This part is the backbone of a 29 kg two-wheeled engine cart: it joins axles, feet, deck and handle, and meets a wall before the tyres do. From the axle centre, with x backward and z up, the 12.7 mm axle pins cross it at zero, two rubber feet (6.3 mm tapping screws) touch it from below at x 254, z -102, y ±152.5, and the handle's 31.75 mm legs butt on it at x 324, z +19, leaning back 7.5°, with half shells wrapping its last 32 mm. The deck's side flanges lie outside it with 336.75 mm between their inner faces, the tyres reach 127 mm ahead, and a jerk up a step pulls the handle up with 600 N, 322 mm behind the feet and shared by both sides; 20,000 a year, used wet outdoors.

One tube can do all of this if it runs as a hoop: up from the axle to a front crossbar, and down to a bend whose lowest point rests on the foot. I use 31.75 x 1.5 mm S235, matching the handle legs, bent in one piece and powder coated after welding.

All bends have a 63.5 mm radius, two diameters, so one tool makes them. The straight rail passes through the axle centre, which puts the 13 mm axle holes in the side walls, near the neutral axis. The crossbar's face stands 166 mm ahead, 39 mm beyond the tyres. After the rear bend each leg runs straight for 50 mm, so the half shells sit on round tube, 18 mm clear of the bend.

At the feet, each side carries 300 N × 322 mm = 97 N·m. With the 5 mm screw hole taken out of the bottom wall, that gives about 110 MPa, roughly half of yield.

CAD program (FreeCAD, mm):

```python
"""Frame tube. x runs backward from the axle; z = 0 is the ground, 127 mm below the axle centre."""

from math import cos, radians, sin, tan
import FreeCAD as App
import Part
from FreeCAD import Vector

WHEEL_D = 254
AXLE_Z = WHEEL_D / 2
TUBE_D, TUBE_WALL, BEND_R, RAIL_Y = 31.75, 1.5, 63.5, 152.5
RAIL_SLOPE = 19.5
LEAN = 7.5
BUMPER_REACH = 159
FOOT_H = 25
FOOT_PILOT = 5
STUB_TOP = 50
SHEET = 2.5
DECK_Y = RAIL_Y + TUBE_D / 2 + SHEET
Y = Vector(0, 1, 0)
Z = Vector(0, 0, 1)


def toward(degrees):
    """The unit vector that rises by this angle from +x."""
    return Vector(cos(radians(degrees)), 0, sin(radians(degrees)))


UP, RAIL = toward(90 - LEAN), toward(-RAIL_SLOPE)
HEEL_Z = FOOT_H + TUBE_D / 2 + BEND_R
HEEL_X = (BEND_R / cos(radians(RAIL_SLOPE)) + AXLE_Z - HEEL_Z) / tan(radians(RAIL_SLOPE))
UPRIGHT = Vector(HEEL_X, 0, HEEL_Z) + toward(-LEAN) * BEND_R
HEEL = UPRIGHT - UP * BEND_R * tan(radians(90 - LEAN + RAIL_SLOPE) / 2)
BUMPER = Z * AXLE_Z - RAIL * BUMPER_REACH
FRAME_PATH = [UPRIGHT + UP * STUB_TOP, HEEL, BUMPER]


def bent_path(points, radius):
    """The wire through these corners, each one rounded to the radius."""
    edges = []
    start = points[0]
    for before, corner, after in zip(points, points[1:], points[2:]):
        back = (before - corner).normalize()
        ahead = (after - corner).normalize()
        half = back.getAngle(ahead) / 2
        setback = radius / tan(half)
        arc_start = corner + back * setback
        arc_mid = corner + (back + ahead).normalize() * (radius / sin(half) - radius)
        arc_end = corner + ahead * setback
        edges.append(Part.LineSegment(start, arc_start).toShape())
        edges.append(Part.Arc(arc_start, arc_mid, arc_end).toShape())
        start = arc_end
    edges.append(Part.LineSegment(start, points[-1]).toShape())
    return Part.Wire(edges)


def pipe(points, d, bore, radius):
    path = bent_path(points, radius)
    outer, inner = [
        path.makePipeShell(
            [Part.Wire(Part.makeCircle(size / 2, points[0], points[1] - points[0]))], True, False
        )
        for size in (d, bore)
    ]
    return outer.cut(inner)


def hoop(side):
    """The corners of a tube that runs along the near side, across, and back along the far side."""
    return [p - Y * RAIL_Y for p in side] + [p + Y * RAIL_Y for p in side[::-1]]


# axles
axles = Part.makeCylinder(6.5, 2 * DECK_Y, Vector(0, -DECK_Y, AXLE_Z), Y)
pilots = [
    Part.makeCylinder(FOOT_PILOT / 2, 10, Vector(HEEL_X, y, FOOT_H - 5))
    for y in (-RAIL_Y, RAIL_Y)
]

frame = pipe(hoop(FRAME_PATH), TUBE_D, TUBE_D - 2 * TUBE_WALL, BEND_R).cut([axles] + pilots)

result = frame
Part.show(result)
```
